The head shell of a friendly-looking waiter robot; it holds the face and the ear lamps. Datum: the neck's axis at the top of the steel neck bracket; x left, y back, z up, mm.

- Bracket: four M5 screws from below on 36 × 20, about y −9, and a cable bundle in a 20 hole between them; the hole's rubber grommet, 21.4 across, stands 4 above the bracket.
- Neck tube: 85 inside, ends at z 11. It must not touch the head, yet no daylight may show.
- LED board 140 × 104, centre z 118, its back at y −82; M4 screws on 116 × 68 about z 122; plugs on its back.
- Visor 176 × 134, 42 corners, 2 thick, centre z 118, flush with the face.
- Each side: a lamp 36 across at y −10, z 128, with two thin leads, under a glued 2 mm ear cover.

A guest may push the head with 50 N at z 128. Painted, 200 a year.

A closed, rounded hollow with a pocket in its face suits rotomoulding: PA6 with a 3 mm wall, in one piece without a seam to glue. Window and holes are cut afterwards.

The shell is an oval about 240 mm wide, 236 mm deep over the visor and 233 mm from chin to crown. A rebate in the face takes the visor flush, with 0.6 mm of play. Behind it lies a pocket of 150 × 112 mm, 4 to 5 mm clear round the LED board, with 1° of draft and round corners so that the powder fills them. A 96 × 72 mm window in its floor lets the plugs through.

The chin is flat and lies 4 mm above the neck's end. A 72 mm stub reaches down inside the tube and closes the view through that gap. Its end carries four holes for M5 rivet nuts and a 23 mm hole for the cables.

A 50 N push puts 50 × 128 / 20 / 2 = 160 N on each nut. Each lamp gets a 6 mm hole for its leads.

The model, in CadQuery:

```python
"""Helmet, in its place on the robot: the origin is on the floor at the robot's middle, and the brief's datum lies at (0, 45, 1352). The axes point the same ways."""

import math
import cadquery as cq

NUT_HOLE = {4: 6, 5: 7, 6: 9}
LEAD_IN = 0.5
MAST_Y = 45
NECK_SCREWS = (36, 20)
NECK_Y = 36
CHIN = 1367
STUB_D = 72
STUB_L = 14
HEAD_Y, HEAD_Z, HEAD_HALF, HEAD_FULL, HEAD_END = 35, 1480, (124, 120, 122), 2.28, 122
COVER_T, GLUE, HELMET_WALL, POCKET_R = 2, 0.2, 3, 4
COVER, VISOR_PLAY = COVER_T + GLUE, 0.6  # the ear covers lie on the helmet, the visor in a rebate of it
VISOR, FACE_Z, FACE_POCKET, FACE_FLOOR, FACE_WINDOW, FACE_WINDOW_Z = (176, 134, 42), 1470, (150, 112, 25), -26, (96, 72, 14), 1464
LAMP_HOLE = 6
LOOM_HOLE = 23
FACE_HOLES = (116, 68)
FACE_HOLES_Z = 4
STUB_END = CHIN - STUB_L


def sin(degrees):
    return math.sin(math.radians(degrees))


def cos(degrees):
    return math.cos(math.radians(degrees))


def tan(degrees):
    return math.tan(math.radians(degrees))


def grown(size, by):
    """A rounded rectangle, larger all round."""
    return size[0] + 2 * by, size[1] + 2 * by, size[2] + by


def rounded(width, height, radius):
    return cq.Sketch().rect(width, height).vertices().fillet(radius)


def reach(angle, full):
    """The radius of a unit oval; a fullness of 2 is a circle, more is squarer."""
    return (abs(cos(angle)) ** full + abs(sin(angle)) ** full) ** (-1 / full)


def oval(a, b, full, count):
    return [(-a * reach(t, full) * sin(t), b * reach(t, full) * cos(t)) for t in (360 * k / count for k in range(count))]


def lofted(rings):
    wires = []
    for r in rings:
        half = len(r) // 2
        ways = {k: ((r[k + 1] - r[k - 1]) * 8 - (r[k + 2] - r[k - 2])) * (1 / 12) for k in (0, half)}
        wires.append(cq.Wire.assembleEdges([
            cq.Edge.makeSpline([*r, r[0]][k:k + half + 1], tangents=[ways[k], ways[half - k]], parameters=list(range(half + 1)), scale=False)
            for k in (0, half)
        ]))
    return cq.Solid.makeLoft(wires)


def inset(rings, wall):
    """The rings of the body that lies one wall further in, at its flat ends too."""
    out = []
    for i, r in enumerate(rings):
        before, after = rings[max(i - 1, 0)], rings[min(i + 1, len(rings) - 1)]
        out.append([p - (r[(k + 1) % len(r)] - r[k - 1]).cross(after[k] - before[k]).normalized() * wall for k, p in enumerate(r)])
    for r, way in ((rings[0], 1), (rings[-1], -1)):
        axis = (r[len(r) // 4] - r[0]).cross(r[len(r) // 2] - r[0]).normalized() * way
        depth = lambda p: (p - r[0]).dot(axis) - wall
        while min(map(depth, out[1])) < 0.3 * abs(wall):
            out.pop(0)
        out[0] = [p + (q - p) * (depth(p) / (depth(p) - depth(q))) for p, q in zip(*out[:2])]
        out.reverse()
    return out


def head_body(wall):
    turns = [7 * k for k in range(-10, 11)]
    rows = [(HEAD_HALF[0] * reach(t, HEAD_FULL) * sin(t), reach(t, HEAD_FULL) * cos(t)) for t in turns]
    end = (1 - (HEAD_END / HEAD_HALF[0]) ** HEAD_FULL) ** (1 / HEAD_FULL)
    rings = [
        [cq.Vector(x, HEAD_Y + v, HEAD_Z - u) for u, v in oval(HEAD_HALF[2] * r, HEAD_HALF[1] * r, HEAD_FULL, 24)]
        for x, r in [(-HEAD_END, end), *rows, (HEAD_END, end)]
    ]
    return lofted(inset(rings, wall))


def visor_rebate(less, wall):
    """Brow, chin and cheeks stand round the visor: the room between them, and the corner round its floor."""
    rebate = (
        cq.Workplane("XZ", origin=(0, HEAD_Y, FACE_Z))
        .placeSketch(rounded(*grown(VISOR, VISOR_PLAY - less)))
        .extrude(2 * HEAD_HALF[1])
        .cut(cq.Workplane(obj=head_body(2 * COVER + wall)))
    )
    # the floor's outline, without the seam across the floor at HEAD_Z
    corner = rebate.edges("not |Y").filter(lambda e: e.Center().y > -HEAD_HALF[1] and abs(e.Center().z - HEAD_Z) > 1)
    return rebate, cq.Wire.assembleEdges(corner.vals())


def helmet_body(wall=0):
    body = cq.Workplane(obj=head_body(COVER + wall))
    if wall:  # the inside runs round the rebate's corner
        corner = visor_rebate(wall / 4, 0)[1]
        ring = cq.Wire.makeCircle(1.05 * wall, corner.positionAt(0), corner.tangentAt(0))
        body = body.cut(cq.Workplane(obj=cq.Solid.sweep(ring, [], corner)))
    body = body.cut(visor_rebate(wall, wall)[0])

    # for the face board
    width, height, radius = grown(FACE_POCKET, wall)
    pocket = (
        cq.Workplane("XZ", origin=(0, FACE_FLOOR + wall, FACE_Z))
        .placeSketch(rounded(width, height, radius))
        .extrude(80, taper=-1)
        .faces(">Y").edges().fillet(POCKET_R + wall)
    )
    rim = cq.selectors.BoxSelector(
        (-width / 2 - 2, -HEAD_HALF[1], FACE_Z - height / 2 - 2),
        (width / 2 + 2, FACE_FLOOR - 2 * POCKET_R, FACE_Z + height / 2 + 2),
        boundingbox=True,
    )
    body = body.cut(pocket).edges(rim).fillet(POCKET_R - wall)

    # flat chin, with the neck's stub below it
    below = cq.Workplane("XY", origin=(0, HEAD_Y, CHIN + wall)).rect(2 * HEAD_HALF[0], 2 * HEAD_HALF[1]).extrude(-STUB_L)
    stub = cq.Workplane("XY", origin=(0, MAST_Y, STUB_END + wall)).circle(STUB_D / 2 - wall).extrude(2 * STUB_L)
    return (
        body.cut(below)
        .union(stub)
        .edges("%CIRCLE").filter(lambda e: abs(e.Center().z - CHIN - wall) < 0.01)
        .chamfer(LEAD_IN + wall * (1 - tan(45 / 2)))
        .faces("<Z").edges().fillet(POCKET_R - wall)
    )


# the way of the face board's plugs and leads
face_window = (
    cq.Workplane("XZ", origin=(0, FACE_FLOOR, FACE_WINDOW_Z))
    .placeSketch(rounded(*FACE_WINDOW))
    .extrude(HELMET_WALL + 1, both=True)
)
face_screws = (
    cq.Workplane("XZ", origin=(0, FACE_FLOOR, FACE_Z + FACE_HOLES_Z))
    .rarray(*FACE_HOLES, 2, 2)
    .circle(NUT_HOLE[4] / 2)
    .extrude(HELMET_WALL + 1, both=True)
)
neck_holes = (
    cq.Workplane("XY", origin=(0, NECK_Y, STUB_END))
    .rarray(*NECK_SCREWS, 2, 2)
    .circle(NUT_HOLE[5] / 2)
    .moveTo(0, 0)
    .circle(LOOM_HOLE / 2)
    .extrude(HELMET_WALL + 1, both=True)
)
lamp_holes = cq.Workplane("YZ", origin=(0, HEAD_Y, HEAD_Z)).circle(LAMP_HOLE / 2).extrude(HEAD_END, both=True)

helmet = (
    helmet_body()
    .cut(helmet_body(HELMET_WALL))
    .cut(face_window)
    .cut(face_screws)
    .cut(neck_holes)
    .cut(lamp_holes)
)

result = helmet
```
